Two battery packs lie side by side in a bay under a drone's hub, and a wall along each flank keeps them in line. Take x aft from the hub's centre and heights from the top of the bay's floor.

- The floor is 1.5 mm thick. The hub plate above is 2.5 mm thick, its underside at 54 mm. Separate posts pull the two together.
- Both have slots 11 x 1.8 mm at x = -46 and 46 to locate the wall.
- Bolt ends with 6.3 mm nuts hang 6 mm below the hub plate, in the wall's plane, at x = -33 and 33.
- The front wall stands at x = -56. A strap goes round the packs from x = 62 aft.
- The packs, 1.15 kg together, push sideways with up to 45 N.
- Keep it light, and let air reach the packs.
- 120 a year.

The posts already hold floor and hub together, so this wall needs no fasteners. It is laser cut from 1.5 mm 6061-T6, tumbled and anodised, and is trapped by its tabs when the posts are tightened.

The body is 118 x 54 mm and fills the length from the front wall to the strap. Four tabs, 10 mm wide, enter the slots with 0.3 mm of play across the sheet. They stand 1.3 mm into the floor and 1.8 mm into the hub plate, so neither comes through.

Two notches in the top edge, 9 mm wide and 8 mm deep, clear the nuts by 1.3 mm a side and the bolt ends by more than 1.5 mm.

A 48 x 34 mm opening takes out mass and lets in air. Crossed 3 mm bars with a round boss at their middle keep the packs from bulging through. There is also a 6 mm hole toward the front.

The model, in CadQuery:

```python
"""Bay side. x along the aircraft, y up from the bay's floor."""

from math import hypot
import cadquery as cq

THIN, THICK = 1.5, 2
TAB_W = 10
BAY_H = 54
BAY_FRONT = -56
BAY_REAR = 62
SIDE_TAB_X = 46
BAY_WINDOW, BAY_WINDOW_D = (28, 30), (48, 34)

length = BAY_REAR - BAY_FRONT
side = (
    cq.Workplane("XY", origin=(BAY_FRONT + length / 2, BAY_H / 2, 0))
    .box(length, BAY_H, THIN, centered=(True, True, False))
    .edges("|Z")
    .fillet(1)
)
tabs = (
    cq.Workplane("XY")
    .pushPoints([(x, (BAY_H + THICK - THIN) / 2) for x in (-SIDE_TAB_X, SIDE_TAB_X)])
    .box(TAB_W, BAY_H + THICK + THIN - 0.4, THIN, centered=(True, True, False))
    .edges("|Z")
    .fillet(0.5)
)
clamp_slots = (  # room for a clamp bolt
    cq.Workplane("XY")
    .pushPoints([(x, BAY_H) for x in (-33, 33)])
    .slot2D(16, 9, 90)
    .extrude(THIN)
)

window = cq.Workplane("XY").slot2D(*BAY_WINDOW_D).extrude(THIN)
window = window.cut(cq.Workplane("XY").circle(4.5).extrude(THIN))
for angle in (-52, 52):
    bar = cq.Workplane("XY").rect(60, 3).extrude(THIN)
    window = window.cut(bar.rotate((0, 0, 0), (0, 0, 1), angle))
window = (
    window.edges("|Z")
    .filter(
        lambda e: hypot(e.Center().x, e.Center().y) > 5
        and abs(abs(e.Center().x) - (BAY_WINDOW_D[0] - BAY_WINDOW_D[1]) / 2) > 0.01
    )
    .fillet(2)
)

hole = cq.Workplane("XY").center(-22, 14).circle(6 / 2).extrude(THIN)

result = (
    side.union(tabs)
    .cut(clamp_slots)
    .cut(window.translate((BAY_WINDOW[0], BAY_WINDOW[1] - 4, 0)))
    .cut(hole)
)
```
